A service door in the rear of a delivery robot's round base, through which a technician unplugs the battery. All sizes in mm from the floor and the robot's axis, rear +y.

- Opening: 298 wide, 182 high, corners 14, centre z 203. The land behind it lies 3.3 under the outer skin; it is open over 250 × 168 in the middle, and has a well 10.4 across for each stud.
- Outer skin to continue: radius 247 at z 36, 250 at z 243, 236 at z 348, the crease rounded to 60.
- Four ball studs with 2.9 tapping shanks, pointing forward, shoulders at y 189.5, x ±136, z 128 and 278. They snap into rubber grommets.
- A dark pane for the docking receiver, 136 × 30, corners 6, centre z 170, glued by a 3 mm flange from inside.
- A 16 mm panel push button at x 0, z 133, head 18 across, seated at y 248.
- Opened from outside without loosening screws; 2,000 needed a year.

The door must look like part of the base and come off without a screwdriver. I mould it in ABS as a 3 mm piece of the same curved skin, 0.8 mm smaller than its opening all round. That seam alone gives a blade no hold: the land lies only 0.3 mm behind the door. So the lower edge has a notch 20 mm wide and 2 mm high, and above that a relief in the inside, 24 mm wide, 4 mm high and 1.5 mm deep. This leaves 1.8 mm free in front of the land, and a 1 mm plastic pry tool gets behind the skin. The notch is at x 105, beside a lower stud: in the middle, 136 mm from either, the tool would bow the skin before it drew a ball from its grommet.

Four bosses, 5.8 mm across with 2.3 mm pilot holes, reach forward from the skin to y 189.5 and hold the ball studs. They are cored down to the skin so that they leave less of a sink mark.

The pane's opening has 0.25 mm play all round; the flange behind covers the gap. A push button can't clamp on a curved wall, so there is a flat seat on each side: a 19 mm recess outside at y 248 and a 24 mm pad inside at y 244.5. The 3.5 mm between them carries a 16.2 mm hole.

The model, in FreeCAD:

```python
"""Rear hatch."""

import math
import FreeCAD as App
import Part
from FreeCAD import Vector

BACK = Vector(0, 1, 0)
SIDES = (1, -1)  # right, left
WALL = 3
DRAFT = 1
SMALL_BOSS = (5.8, 2.3)
PANE_PLAY = 0.25
BASE_R, CREASE_Z = 250, 243
SKIRT_R = 247
SKIRT_Z = 35
NECK_R, NECK_Z = 236, 348
HATCH = (298, 182, 203)  # width, height, height of the middle
HATCH_CORNER = 14
STUD_SEAT = 5.5
DOCK_WINDOW, DOCK_WINDOW_Z = (136, 30, 6), 170
POWER_KEY_Z, POWER_KEY_Y = 133, 248
PRY_X, PRY_NOTCH, PRY_RELIEF = 105, (20, 4), (24, 12)  # beside a lower stud; widths and heights, of which the upper half cuts the door
HATCH_STUDS = [Vector(i * (HATCH[0] / 2 - 13), 184, HATCH[2] + k * (HATCH[1] / 2 - 16)) for i in SIDES for k in SIDES]


def rod(at, d, length, draft=0, start=0):
    """A cylinder that begins `start` behind `at` and runs back; with draft it widens along the way."""
    foot = at + BACK * start
    if draft:
        return Part.makeCone(d / 2, d / 2 + length * math.tan(math.radians(draft)), length, foot, BACK)
    return Part.makeCylinder(d / 2, length, foot, BACK)


def rounded_rectangle(at, width, height, corner):
    """An upright outline, centred on `at`."""
    arcs = []
    for i, (sx, sz) in enumerate([(1, 1), (-1, 1), (-1, -1), (1, -1)]):
        centre = at + Vector(sx * (width / 2 - corner), 0, sz * (height / 2 - corner))
        angles = [math.radians(90 * i + a) for a in (0, 45, 90)]
        arcs.append([centre + Vector(corner * math.cos(a), 0, corner * math.sin(a)) for a in angles])
    edges = []
    for i, arc in enumerate(arcs):
        edges.append(Part.Arc(*arc).toShape())
        edges.append(Part.makeLine(arc[2], arcs[(i + 1) % 4][0]))
    return Part.Wire(edges)


def pad(at, way, size, length, grow=0):
    """A rounded rectangle (width, height, corner) that narrows along `way`."""
    width, height, corner = size[0] + 2 * grow, size[1] + 2 * grow, size[2] + grow
    inset = length * math.tan(math.radians(DRAFT))
    near = rounded_rectangle(at, width, height, corner)
    far = rounded_rectangle(at + way * length, width - 2 * inset, height - 2 * inset, corner - inset)
    return Part.makeLoft([near, far], True, True)


def base_radius(z):
    return BASE_R + (NECK_R - BASE_R) * (z - CREASE_Z) / (NECK_Z - CREASE_Z)


def base(inset):
    """The body of the base, `inset` under its skin."""
    bottom, top = SKIRT_Z + 1 + inset, NECK_Z + 40
    skirt = Vector(SKIRT_R - inset, 0, bottom)
    crease = Vector(BASE_R - inset, 0, CREASE_Z)
    neck = Vector(base_radius(top) - inset, 0, top)

    # the crease is rounded
    radius = 60 - inset
    up = (crease - skirt).normalize()
    on = (neck - crease).normalize()
    half = up.getAngle(on) / 2
    start = crease - up * (radius * math.tan(half))
    end = crease + on * (radius * math.tan(half))
    middle = crease + (on - up).normalize() * (radius * (1 / math.cos(half) - 1))

    profile = Part.Wire([
        Part.makeLine(Vector(0, 0, bottom), skirt),
        Part.makeLine(skirt, start),
        Part.Arc(start, middle, end).toShape(),
        Part.makeLine(end, neck),
        Part.makeLine(neck, Vector(0, 0, top)),
        Part.makeLine(Vector(0, 0, top), Vector(0, 0, bottom)),
    ])
    return Part.Face(profile).revolve(Vector(0, 0, 0), Vector(0, 0, 1), 360)


def bosses(body, points, grip):
    """Bosses for tapping screws 2.9, from `grip` beyond each point to the wall of a shell, cored down to that wall."""
    inside, mid_wall = base(WALL), base(WALL / 2)
    for p in points:
        seat = p + BACK * grip
        depth = Part.makeLine(seat, seat + BACK * 100).common(inside).Length
        body = body.fuse(rod(p, SMALL_BOSS[0], depth + 8, 0.6, grip).common(mid_wall))
        body = body.cut(rod(p, SMALL_BOSS[1], depth - 0.8, -0.55, grip))
    return body.removeSplitter()


def hatch_zone(grow):
    width, height, z = HATCH
    return pad(Vector(0, BASE_R + 1, z), -BACK, (width, height, HATCH_CORNER), 75, grow)


def hatch_panel():
    panel = hatch_zone(-0.8).common(base(0)).cut(base(WALL))
    return bosses(panel, HATCH_STUDS, STUD_SEAT)


def dock_zone(grow):
    return pad(Vector(0, 225, DOCK_WINDOW_Z), BACK, DOCK_WINDOW, 30, grow)


hatch = hatch_panel()
hatch = hatch.cut(dock_zone(PANE_PLAY))

key = Vector(0, POWER_KEY_Y, POWER_KEY_Z)
hatch = hatch.fuse(rod(key, 24, 2.5, start=-3.5)).removeSplitter()  # flat seats for the power key and its nut
hatch = hatch.cut(rod(key, 19, 3))
hatch = hatch.cut(rod(key, 16.2, 24, start=-12))  # 16 mm panel hole

edge = Vector(PRY_X, 212, HATCH[2] - HATCH[1] / 2 + 1.5)  # in line with the door's drafted lower edge
hatch = hatch.cut(pad(edge, BACK, (*PRY_NOTCH, 1), 20))
hatch = hatch.cut(pad(edge, BACK, (*PRY_RELIEF, 1), 20).common(base(WALL / 2)))  # half the wall stays as a lip for the pry tool

result = hatch.removeSplitter()
Part.show(result)
```
